This driven arm lifts the camera head of a toy tank and carries its wires. Millimetres from the base pin's axis: x to the head pin, y to the right from midway between the cheeks, z to the front.

- Base pin 2 mm, between cheeks 11 apart. Head pin 1.5 mm at x 23.25, between bearings 11 apart.
- A gear drives it: module 0.4, 36 teeth, profile shift -0.3, 13.2 from the base pin, at y -2.6 to -1. Seen from the arm, it travels from 110° to 214°, counted from x towards z.
- Drive torque: up to 15 mN m.
- A second arm swings in front of this one, on a 1.5 mm pin 7.8 from the base pin. Seen from this arm, that pin travels from 29° (folded) to 133° (raised). Two eyes of 3.6 mm diameter turn on it, 3.5 to 5.3 to either side of the middle.
- At the top of the swing a fixed pad stands at x -8.3 to -10.6, y -3.1 to -6, with its face at z 0.85. The arm stops there.
- Eight 0.5 mm wires pass from below, right of the gear, up to the head. They mustn't touch the teeth. Their plug passes end on, 5 x 2.8.
- No lubrication after assembly; 100,000 a year.

Teeth, two bearings and a stop in one small arm call for a plastic that slides well, so this is injection-moulded acetal.

The arm is 10.6 mm wide, 0.2 clear on each side. Its bores are 2.1 mm on the base pin and 1.55 on the head pin, where play shows in the picture. The sector has the pitch of a 30-tooth gear, 12° a tooth. The gear travels over 104°, so 11 teeth cover it with some to spare at both ends. At 6 mm radius the tooth force is 15 / 6 = 2.5 N. The sector is 3.1 mm wide.

Two rails of 2.4 mm leave an open back 5.8 mm wide, where the eight wires lie side by side in 4.4. They enter through a window 4.3 mm long, which also passes the plug, and bend round a 0.6 mm radius. Small lips keep them in. A smooth shield of 6.8 mm radius stands 0.3 mm above the tooth tips, between teeth and wires. It passes the second arm's pin with 0.24 mm to spare, and that arm's eyes clear the rails by 0.26 when folded. A tail behind the base pin has a flat that meets the stop pad.

The model, in CadQuery:

```python
"""Rear link."""

import math
import cadquery as cq

AXLE_FREE = 2.1
PIN_CLOSE = 1.55  # the bore on the head pin, whose play shows in the camera's aim
LEAD_IN = 0.3
REAR_BASE = (17, 44.9)
FRONT_LUG, REAR_LUG = (-17.4, 39), (-6.2, 44.8)  # on the folded head
FRONT_TOP, HEAD_TILT = (-3.8, 65), 20
LINK_HALF = 5.3
RAIL, LINK_WINDOWS = 2.4, [(5.3, 9.6), (16.7, 20.3)]  # of the rear link
GUARD_R, GUARD_HALF, GUARD_END = 6.8, 0.4, 143  # a smooth shield that stands proud of the sector, between its teeth and the wires
WIRE_LIPS = (17.2, 19.2, -1.8)  # they keep the wires in the link: from x, to x, inner face
TAIL = [(0, 2.4), (-5.6, 3.2), (-8, 0.8), (-10, 0.8), (-10, -1.3), (-4.5, -2.6), (0, -2.6)]  # of the rear link; its flat is the upper stop
MODULE = 0.4
SECTOR_TEETH = 30
SHIFT = 0.3
BACKLASH = 0.05
SECTOR_FACE, SECTOR_COUNT, IDLER_ANGLE = 3.1, 11, -70
SECTOR_FIRST = IDLER_ANGLE - 6.5 * 360 / SECTOR_TEETH


def on_head(x, z):
    dx, dz, tilt = x - FRONT_LUG[0], z - FRONT_LUG[1], math.radians(HEAD_TILT)
    return (
        FRONT_TOP[0] + dx * math.cos(tilt) + dz * math.sin(tilt),
        FRONT_TOP[1] - dx * math.sin(tilt) + dz * math.cos(tilt),
    )


def rise(a, b):
    return math.degrees(math.atan2(b[1] - a[1], b[0] - a[0])) % 360


REAR_TOP = on_head(*REAR_LUG)
REAR_LONG = math.dist(REAR_BASE, REAR_TOP)
REAR_ANGLE = rise(REAR_BASE, REAR_TOP)
SIDES = (-1, 1)


def pin_bore(at, mouth, end, d):
    """A bore across the toy at an x, z place, with a lead-in at its mouth."""
    long, wide = end - mouth, d / 2 + LEAD_IN * math.tan(math.radians(30))
    return (
        cq.Workplane("XY", origin=(at[0], mouth, at[1]))
        .polyline([(0, -0.1), (wide, -0.1), (wide, 0), (d / 2, LEAD_IN), (d / 2, long), (0, long)])
        .close()
        .revolve(360, (0, 0, 0), (0, 1, 0))
    )


def block(x0, x1, y0, y1, z0, z1):
    corner = (min(x0, x1), min(y0, y1), min(z0, z1))
    return cq.Workplane("XY", origin=corner).box(abs(x1 - x0), abs(y1 - y0), abs(z1 - z0), centered=False)


def teeth(count, shift, first, only):
    """The outline of a sector of so many involute teeth of 20 degrees, the first at that angle."""
    pitch, pressure = MODULE * count / 2, math.radians(20)
    base, root, tip = pitch * math.cos(pressure), pitch - MODULE * (1.25 - shift), pitch + MODULE * (1 + shift)

    def involute(a):
        return math.tan(a) - a

    def half_angle(r):
        thick = MODULE * (math.pi / 2 + 2 * shift * math.tan(pressure)) - BACKLASH / 2
        return thick / (2 * pitch) + involute(pressure) - involute(math.acos(min(base / r, 1)))

    outline = cq.Workplane("XZ").moveTo(0, 0)
    for k in range(only):
        middle = math.radians(first + 360 * k / count)
        flanks = [
            [
                (r * math.cos(middle + way * half_angle(r)), r * math.sin(middle + way * half_angle(r)))
                for r in (root, (root + 2 * tip) / 3 - 0.15, tip)
            ]
            for way in SIDES
        ]
        outline = (
            outline.lineTo(*flanks[0][0])
            .threePointArc(flanks[0][1], flanks[0][2])
            .lineTo(*flanks[1][2])
            .threePointArc(flanks[1][1], flanks[1][0])
        )
    return outline.close()


def wire_channel():
    """The link's open back, which runs on over its upper eye."""
    half = LINK_HALF - RAIL
    eye = cq.Workplane("XZ", origin=(REAR_LONG, 0, 0)).circle(3.8 / 2).extrude(half, both=True)
    over_eye = block(REAR_LONG - 3, REAR_LONG + 3, -half, half, -3, 0).cut(eye)
    return block(3, REAR_LONG - 3, -half, half, -3, 0.4).union(over_eye)


def guard_wedge(half):
    """The part of the sector's circle that the shield covers."""
    end_x = 2 * GUARD_R * math.cos(math.radians(GUARD_END))
    end_z = 2 * GUARD_R * math.sin(math.radians(GUARD_END))
    side = LINK_WINDOWS[0][0]
    return (
        cq.Workplane("XZ")
        .polyline([(0, 0), (side, 0.6), (side, end_z), (end_x, end_z)])
        .close()
        .extrude(half, both=True)
    )


half, (lip_from, lip_to, lip_z) = LINK_HALF - RAIL, WIRE_LIPS

link = (
    cq.Workplane("XZ")
    .polyline([(0, -2.6), (REAR_LONG, -2.6), (REAR_LONG, 2.2), (0, 1.5)])
    .close()
    .extrude(LINK_HALF, both=True)
)
for x in (0, REAR_LONG):
    link = link.union(cq.Workplane("XZ", origin=(x, 0, 0)).circle(2.6).extrude(LINK_HALF, both=True))

link = link.cut(wire_channel())
for x0, x1 in LINK_WINDOWS:
    link = link.cut(block(x0, min(x1, REAR_LONG - 3), -half, half, -3, 3))

edge = LINK_WINDOWS[0][1]
link = link.edges("|Y").filter(lambda e: abs(e.Center().x - edge) < 0.01).fillet(0.6)  # the wires bend round this edge

for side in SIDES:
    link = link.union(block(lip_from, lip_to, side * 0.5, side * (half + 0.5), -2.6, lip_z))

# toothed sector
link = link.union(teeth(SECTOR_TEETH, SHIFT, SECTOR_FIRST - REAR_ANGLE, SECTOR_COUNT).extrude(SECTOR_FACE))

tail = cq.Workplane("XZ").workplane(offset=SECTOR_FACE).polyline(TAIL).close().extrude(LINK_HALF - SECTOR_FACE)
link = link.union(tail)

guard = cq.Workplane("XZ").circle(GUARD_R).extrude(GUARD_HALF, both=True).intersect(guard_wedge(1))
link = link.union(guard)

for x, d in ((0, AXLE_FREE), (REAR_LONG, PIN_CLOSE)):
    link = link.cut(pin_bore((x, 0), -LINK_HALF, 6, d))

result = link
```
